Charging a robot at its dock needs two live contacts held apart on a steel bracket. Design the piece that holds them.
- Datum: on the bracket's outer face, midway across and 18 mm below its top edge. The bracket is 44 mm wide, with M4 threads at x = ±15.
- Contacts at x = ±35: M6 studs 25 mm long under heads 24 mm across and 3 thick. Washer, nuts, terminal and spring behind this part take 13.2 mm of stud.
- An infrared receiver with a 12 mm threaded barrel looks out at the datum and clamps through to the bracket.
- The robot's skin has a window of 123 x 43 mm, corner radius 9. Its outer surface is 9 mm ahead of the datum, and the heads must stand at least 3 mm proud of it.
- 28.4 V, 8 A. The dock presses each contact with 10 N.
- Indoors, wiped with cleaning fluid. Yearly need: 600.

The piece must insulate, so it is plastic. Acetal sheet takes up little water and machines cleanly. All features run straight through, so at 600 a year I laser-cut the outline and drill the holes instead of paying for a mould.

Thickness is bounded on both sides. Under 9 mm, the 3 mm heads wouldn't stand proud enough; over 11.8 mm, the stud is too short for its 13.2 mm of hardware. I take 10 mm, which puts the heads 4 mm proud of the skin.

The outline is 120 x 40 mm with 8 mm corners, leaving 1.5 mm all round in the window. It also covers the heads with 8 mm to spare above and below. The contact holes are 6.6 mm, the bracket's 4.5 and the receiver's 12.5. Contact pressure of 10 N barely loads a section this thick.

The part in CadQuery (millimetres):

```python
"""Contact block."""

import cadquery as cq

SIDES = (1, -1)  # both sides of the middle
CLEAR = {3: 3.4, 4: 4.5, 5: 5.5, 6: 6.6}  # clearance holes, ISO 273
DOCK_Z, DOCK_W, DOCK_H, DOCK_T, DOCK_PITCH = 140, 120, 40, 10, 70
DOCK_BLOCK_FIX = [(s * 15, DOCK_Z) for s in SIDES]
BEACON_HOLE = 12.5

block = (
    cq.Workplane("XY")
    .box(DOCK_W, DOCK_H, DOCK_T, centered=(True, True, False))
    .edges("|Z")
    .fillet(8)
    .faces(">Z")
    .workplane(origin=(0, 0, DOCK_T))
    .pushPoints([(s * DOCK_PITCH / 2, 0) for s in SIDES])
    .hole(CLEAR[6])
    .pushPoints([(x, 0) for x, _ in DOCK_BLOCK_FIX])
    .hole(CLEAR[4])
    .pushPoints([(0, 0)])
    .hole(BEACON_HOLE)
)

result = block
```
